- Push button that frees a drive tray's latch and glows as a "do not remove" light.
- Datum: centre of its opening, on the rear face of the housing's front wall; x right, y rearward, z up, in mm.
- Opening: 12.2 x 17.2, corner radius 1.2, wall 3 thick.
- Guide grooves above and below: x −5.9 to 4.5, 8.85 to 10.55 from the centre; they widen rearward by 0.5° a side.
- Latch arm: front face at x −1.5, y 4, 6 high. It lets go after 1.7 of travel, may move 3, and pushes back with up to 6.3 N.
- A steel sheet at y 15 may serve as a stop.
- Circuit board with a white LED: front at y 13.2, x up to 4, z −5.8 to 7.75.
- UL 94 V-0; 200,000 needed yearly.

The light has to come through the button itself, so it is moulded in tinted, translucent polycarbonate, V-0 grade.

The cap is 11.8 x 16.8 mm, which leaves 0.2 mm all round, and stands 0.7 mm proud of the wall for the finger to find. It is cored to 1.3 mm sides and a 1.5 mm face.

Shoulders above and below catch behind the wall, so the button can't fall out forward. From them two legs, 1.3 mm thick, run back in the grooves with 0.15 mm of play at each side. They flare with the grooves' draft, so the play stays even. Their tips end at y 12, and the sheet at y 15 stops them after 3 mm. They pass above and below the board.

A 1.2 mm rib at x −1.5 reaches back to the latch arm at y 4. Its end is rounded, since the arm tilts as it is pushed.

CAD program (OpenSCAD, mm):

```openscad
// Button. Origin: the centre of its opening, on the rear face of the housing's front wall.

$fn = 96;
eps = 0.01;

DRAFT = 0.5;
FRONT = -22;
REAR = -4;
HEIGHT = 25.5;
MID = HEIGHT / 2;
WALL = 2.2;
EDGE_R = 1;
HOUSING_BACK = FRONT + 3;
BUTTON_X = 41.5;
BUTTON_W = 11.8;
BUTTON_H = 16.8;
BUTTON_PROUD = 0.7;
STROKE = 3;
SKIRT = 1.3;
GROOVE_X = [35.6, 46];
LEG_PLAY = 0.15;
CATCH = [29.5, -10.6];
ARM_Y = [-4.4, -2.4];
PUSH_X = 10.5;

w = BUTTON_W / 2;
h = BUTTON_H / 2;
face = FRONT - BUTTON_PROUD - HOUSING_BACK;
push = CATCH[0] + PUSH_X - BUTTON_X;
tip = REAR - STROKE - HOUSING_BACK;
gap = LEG_PLAY - tip * tan(DRAFT); // the legs flare with the draft of their grooves
left = GROOVE_X[0] + gap - BUTTON_X;
right = GROOVE_X[1] - gap - BUTTON_X;
top = MID - WALL - LEG_PLAY;

// A drafted block or pocket, full size at y0.
module pad(x0, x1, z0, z1, y0, y1) {
    size = [x1 - x0, z1 - z0];
    length = abs(y1 - y0);
    inset = length * tan(DRAFT);
    translate([(x0 + x1) / 2, y0, (z0 + z1) / 2])
        rotate([y1 > y0 ? -90 : 90, 0, 0])
            linear_extrude(height = length,
                           scale = [1 - 2 * inset / size[0], 1 - 2 * inset / size[1]])
                square(size, center = true);
}

// Places its children at four corners, pointing to the front.
module corners(x, z) {
    for (i = [-1, 1], j = [-1, 1])
        translate([i * x, 0, j * z])
            rotate([90, 0, 0])
                children();
}

// Shoulders, and two legs that guide it and end its stroke on the steel sheet
module legs() {
    difference() {
        pad(left, right, -top, top, tip, 0);
        pad(-BUTTON_W, BUTTON_W, SKIRT - top, top - SKIRT, tip + eps, 1.5);
        pad(-BUTTON_W, BUTTON_W, SKIRT - h, h - SKIRT, 1.5 + eps, -eps);
    }
}

// Drafted cap with a rounded front edge, hollow from the rear
module cap() {
    r = 0.6;
    steps = 24;
    arc_y = -face - r;
    arc_x = EDGE_R - arc_y * tan(DRAFT) - r / cos(DRAFT);
    arc = [for (i = [0 : steps])
        let (a = DRAFT + (90 - DRAFT) * i / steps)
        [arc_x + r * cos(a), arc_y + r * sin(a)]];

    pocket_r = 0.4;
    depth = -(face + 1.5);

    difference() {
        hull()
            corners(w - EDGE_R, h - EDGE_R)
                rotate_extrude()
                    polygon(concat([[0, 0], [EDGE_R, 0]], arc, [[0, -face]]));
        hull()
            corners(w - SKIRT - pocket_r, h - SKIRT - pocket_r)
                translate([0, 0, -eps])
                    cylinder(h = depth + eps, r1 = pocket_r,
                             r2 = pocket_r - depth * tan(DRAFT));
    }
}

// Rib that pushes the catch
module rib() {
    r = 0.45;
    foot = face + 1;
    end = CATCH[1] + ARM_Y[0] - HOUSING_BACK;
    inset = (end - foot) * tan(DRAFT);
    intersection() {
        linear_extrude(height = BUTTON_H, center = true)
            offset(r = r) offset(delta = -r)
                polygon([
                    [push - 0.6, foot],
                    [push + 0.6, foot],
                    [push + 0.6 - inset, end],
                    [push - 0.6 + inset, end]
                ]);
        pad(push - 2, push + 2, 0.9 - h, h - 0.9, foot, end + eps);
    }
}

union() {
    legs();
    cap();
    rib();
}
```
